A hollow ball float needs a threaded mounting point that can never leak. The ball is 0.6 mm stainless 304 sheet, 101.6 mm outside, with a 10.3 mm hole at its lowest point. The part is fitted from inside the open lower half, before the ball is closed.

An M6 threaded arm with a 0.5 mm chamfer enters from below. Measured from the ball's centre, the part's open end lies 52.8 mm down. The arm's flat tip must seat 13 mm inside that end, because this sets the float's height, and it is tightened there with 2 N m.

A 20 N knock on the far side of the ball puts 2 N m of bending on the joint with the sheet. Outside is coolant or oily wash water at up to 60 °C. Quantity: 900 a year.

The joint with the sheet must be tight and strong, so the part is 304 and is welded in. It is turned from bar in one set-up.

The body is 10 mm across and 15 mm long, and passes through the ball's hole with 0.3 mm of play. Inside the ball it carries a 22 mm flange, domed to 50.2 mm radius so that it beds on the sheet. Compared with a weld round the 10 mm body, the flange cuts the line load from the bending moment by (22/10)², nearly five times. Its edge is 1 mm thick, close enough to the 0.6 mm sheet to weld to it.

The hole is blind, so the thread is no leak path; 2 mm of metal remains behind its floor. There are 9 mm of M6 thread, then an undercut 6.3 mm wide and 4 mm long. The undercut takes the tap's lead, and lets the arm's tip reach the flat floor at 13 mm.

The part in CadQuery (millimetres):

```python
"""Float socket, its open end down at z = 0; the ball's centre is at z = 52.8."""

from math import sqrt
import cadquery as cq

FLOAT_D = 101.6
SHELL_T = 0.6
SOCKET_D, SOCKET_L = 10, 15
SPUD_L, SPUD_CHAMFER = 2, 1  # the socket's end under the ball
SOCKET_FLANGE_D, SOCKET_FLANGE_T = 22, 1  # inside the ball, spreads the arm's moment over the thin shell
SOCKET_RELIEF_D, SOCKET_RELIEF_L = 6.3, 4  # undercut, lets the arm's tip seat on the floor
ARM_D = 6
ARM_IN_SOCKET = 13
EQUATOR_Z = SPUD_L + FLOAT_D / 2
DOME_R = FLOAT_D / 2 - SHELL_T
SOCKET_FLANGE_Z = EQUATOR_Z - sqrt(DOME_R**2 - (SOCKET_FLANGE_D / 2)**2)
SOCKET_THREAD_L = ARM_IN_SOCKET - SOCKET_RELIEF_L

dome = cq.Workplane("XY", origin=(0, 0, EQUATOR_Z)).sphere(DOME_R)
thread = cq.Workplane("XY").circle(ARM_D / 2).extrude(SOCKET_THREAD_L)
relief = (
    cq.Workplane("XY", origin=(0, 0, SOCKET_THREAD_L))
    .circle(SOCKET_RELIEF_D / 2)
    .extrude(SOCKET_RELIEF_L)
)

socket = (
    cq.Workplane("XY")
    .circle(SOCKET_FLANGE_D / 2)
    .extrude(SOCKET_FLANGE_Z + SOCKET_FLANGE_T)
    .intersect(dome)  # the flange beds in the shell
    .union(cq.Workplane("XY").circle(SOCKET_D / 2).extrude(SOCKET_L))
    .faces("<Z")
    .edges()
    .chamfer(SPUD_CHAMFER)
    .cut(thread)
    .cut(relief)  # blind, so that the float stays sealed
)

result = socket
```
